Please design the side guide for a powered door that slides 400 mm up and down, many times a day, with dust about and no grease.

The guide is fixed to the front of a steel post. Its datum is the post's inner edge at mid height. The door's edge is 14 mm thick, reaches 14 mm outboard of the datum, and its middle plane is 11.5 mm in front of the post. The post has screw holes 22 mm outboard, at heights of ±45 and ±365 mm, and stop screws that must cross the door's path 6.5 mm outboard, at ±406 mm. At ±393 mm, M12 × 1 sensors or a bolt point at the door's edge from outboard.

A shaft plate begins 31 mm outboard, and 28 mm is free in front of the post. Someone may lean on the door, 50 N a side. Two a door, 400 a year.

Acetal slides on painted steel without grease. At 400 a year an injection mould 840 mm long wouldn't pay, so the guide is sawn from plate and its groove is milled.

The bar is 28 × 23 × 840 mm. The groove is 15 mm wide for the 14 mm door, 0.5 mm of play on each face, and 15 mm deep, which leaves 1 mm beyond the door's edge. Its middle is 11.5 mm from the post, so both lips are 4 mm thick.

Behind the groove, 13 mm of solid plastic holds the fixing screws and the M12 × 1 threads at ±393 mm. The bar ends 3 mm short of the shaft plate. All screw holes are 3.8 mm, so 4.8 mm tapping screws form their own thread. The pattern is symmetrical about mid height, and the same guide fits both sides when turned over.

The model, in CadQuery:

```python
"""Door guide. Its origin is the middle of the edge that lies on the post, at the groove's mouth."""

import cadquery as cq

PILOT = 3.8  # for ST4.8 screws in acetal
SENSOR = 12  # M12 x 1 barrels
POST_X = 778
DOOR_GUIDE, DOOR_GROOVE = (28, 23, 840), 15
DOOR_GUIDE_SCREW_X, DOOR_GUIDE_SCREWS, DOOR_SENSORS = 800, (-365, -45, 45, 365), (-393, 393)
DOOR_STOPS = [(784.5, z) for z in (-406, 406)]  # screws across the grooves: under the shut door, and 4 over the open one
GUIDE_HOLES = [(DOOR_GUIDE_SCREW_X, z) for z in DOOR_GUIDE_SCREWS] + DOOR_STOPS

middle = cq.Workplane("XY", origin=(0, -DOOR_GUIDE[1] / 2, 0))
groove = middle.box(DOOR_GROOVE, DOOR_GROOVE, DOOR_GUIDE[2], centered=(False, True, True))
screws = (
    cq.Workplane("XZ")
    .pushPoints([(x - POST_X, z) for x, z in GUIDE_HOLES])
    .circle(PILOT / 2)
    .extrude(DOOR_GUIDE[1])
)
sensors = (
    cq.Workplane("YZ")
    .pushPoints([(-DOOR_GUIDE[1] / 2, z) for z in DOOR_SENSORS])
    .circle(SENSOR / 2)  # M12 x 1
    .extrude(DOOR_GUIDE[0])
)

guide = middle.box(*DOOR_GUIDE, centered=(False, True, True)).cut(groove).cut(screws).cut(sensors)

result = guide
```
